This cover closes the back of a robot hand over four finger drives. It comes off for service and takes knocks.

Datum: wrist axis at the collar's underside; y toward the back, z toward the fingertips.

- Four M2 threads in the frame, on 4.6 mm bosses whose faces lie at y 14.2: x ±20.2 at z 89, and x ±19.1 at z 38.
- The palm cover ends at y −1. It is 67 mm wide at z 14 and 85 mm from z 76 up. Leave a 0.3 mm seam, flush outside.
- The drives reach back to y 13.9.
- The frame's foot is 44 mm wide and reaches y 14.2, from z 13 to 18.
- The wrist collar, 57 mm across, ends at z 13. Leave 0.3 mm there too.
- The knuckles need the back open above z 106 over 77 mm. The outer two turn just inside the side walls, out to x ±39.5 and down to z 103.5.
- Nothing may stand beyond y 25.

We need 400 a year, and there is no money left for another mould.

With no mould to spend, I mill the shell from a block of 6061: outside first, then hollowed in soft jaws. Metal also suits a cover that takes knocks.

The side and back walls are 1.2 mm. The floor at the wrist is 1.6 mm at the parting and grows to 1.8 mm at the back. The root between floor and back keeps a 2.6 mm radius inside, so a round-ended cutter can finish it.

Four 7.4 mm pads stand inside and reach the frame's bosses at y 14.2. The shell therefore rests on metal, and its thin back is not pulled in by the screws. Each pad is counterbored to leave 1.6 mm under the head.

The upper rim rises at 12° toward the back until it reaches z 106, and from there it is level right across. The back is therefore open above z 106 over its whole width. If the rim rose further, with a dip 77 mm wide for the knuckles, the dip's 6.2 mm corners would leave only 65 mm at its floor, z 106.2, and 74 mm at the rim. That is 12 and 3 mm short of the 77 mm asked. At the wrist the floor is cut away round the foot, 45 mm wide, which leaves 0.5 mm on each side.

The model, in CadQuery:

```python
"""Back shell."""

import math
import cadquery as cq

COLLAR_H = 13
CLEAR_M2 = 2.2
PALM_ROWS = [(11, 32.6, -25.9, 22.5, 12), (21, 35.4, -26.1, 21.9, 12), (31, 37.9, -25.9, 21.3, 12), (42, 39.8, -25.5, 20.6, 11.6),
             (53, 41.1, -25.2, 20, 11.2), (64, 41.9, -25, 19.6, 10.8), (76, 42.3, -25, 19.1, 10.4), (87, 42.3, -24.4, 18.3, 10),
             (98, 42.3, -21.8, 17.1, 10), (109, 42.3, -16.6, 15.4, 9.6)]
PARTING_Y, SEAM, SIDE_DRAFT, MOULD_DRAFT, CROWN = -1, 0.3, 3, 0.7, 1
PALM_Z, HEEL_R = COLLAR_H + SEAM, 3.5
SHELL_WALL = 1.2
SHELL_FLOOR = 1.6
SHELL_ROOT_R = 2.6
SHELL_RIM_Z, SHELL_RIM_RISE, SHELL_TOP_Z = 105.2, 12, 106  # the rim rises from the parting, and is level behind the knuckles
SHELL_SCREWS = [(-20.2, 89), (20.2, 89), (-19.1, 38), (19.1, 38)]
SHELL_PAD_D, SHELL_BORE_D, SHELL_SEAT = 7.4, 4.4, 1.6
RIB_Y = 14.2
FOOT_HALF = 22


def tan(degrees):
    return math.tan(math.radians(degrees))


def half_space(origin, normal):
    """A block large enough to hold all of the part on the normal's side of a plane."""
    return cq.Workplane(cq.Plane(origin, normal=normal)).box(300, 300, 300, centered=(True, True, False))


def palm_section(row, wall):
    """Half a section through the back, a wall further in."""
    z, half, _, back, corner = row
    face_y = back - wall
    edge_y, rim_y = face_y - CROWN, PARTING_Y - wall
    edge_x, rim_x = [half - wall - tan(SIDE_DRAFT) * (y - PARTING_Y) for y in (edge_y, rim_y)]
    outline = (
        cq.Workplane("XY", origin=(0, 0, z))
        .moveTo(edge_x, edge_y)
        .lineTo(rim_x, rim_y)
        .lineTo(-rim_x, rim_y)
        .lineTo(-edge_x, edge_y)
        .threePointArc((0, face_y), (edge_x, edge_y))
        .close()
    )
    return outline.val().fillet2D(corner - wall, outline.vertices(">Y").vals())


def palm_body(wall=0.0, floor=0.0, heel=HEEL_R):
    """The solid inside the cover's face; with a wall it runs past the parting, so that a cover is one body less another."""
    slope = tan(MOULD_DRAFT) if wall else 0
    return (
        cq.Workplane(obj=cq.Solid.makeLoft([palm_section(row, wall) for row in PALM_ROWS]))
        .intersect(half_space((0, PARTING_Y, PALM_Z + floor), (0, -slope, 1)))
        .faces("<Z")
        .edges("not <Y")
        .fillet(heel)
    )


pads = (
    cq.Workplane("XZ", origin=(0, RIB_Y, 0))
    .pushPoints(SHELL_SCREWS)
    .circle(SHELL_PAD_D / 2)
    .extrude(-8)
)
room = palm_body(SHELL_WALL, SHELL_FLOOR, SHELL_ROOT_R).cut(pads)

foot = cq.Workplane("XY", origin=(0, 0, PALM_Z + 1)).box(2 * FOOT_HALF + 1, 2 * RIB_Y + 1, 4)
shell = (
    palm_body()
    .cut(room)
    .intersect(half_space((0, PARTING_Y + SEAM, 0), (0, 1, 0)))
    .intersect(half_space((0, PARTING_Y, SHELL_RIM_Z), (0, tan(SHELL_RIM_RISE), -1)))
    .intersect(half_space((0, 0, SHELL_TOP_Z), (0, 0, -1)))
    .cut(foot)
    .copyWorkplane(cq.Workplane("ZX", origin=(0, RIB_Y + SHELL_SEAT + 8, 0)))
    .pushPoints([(z, x) for x, z in SHELL_SCREWS])
    .cboreHole(CLEAR_M2, SHELL_BORE_D, 8, 10)
)

result = shell
```
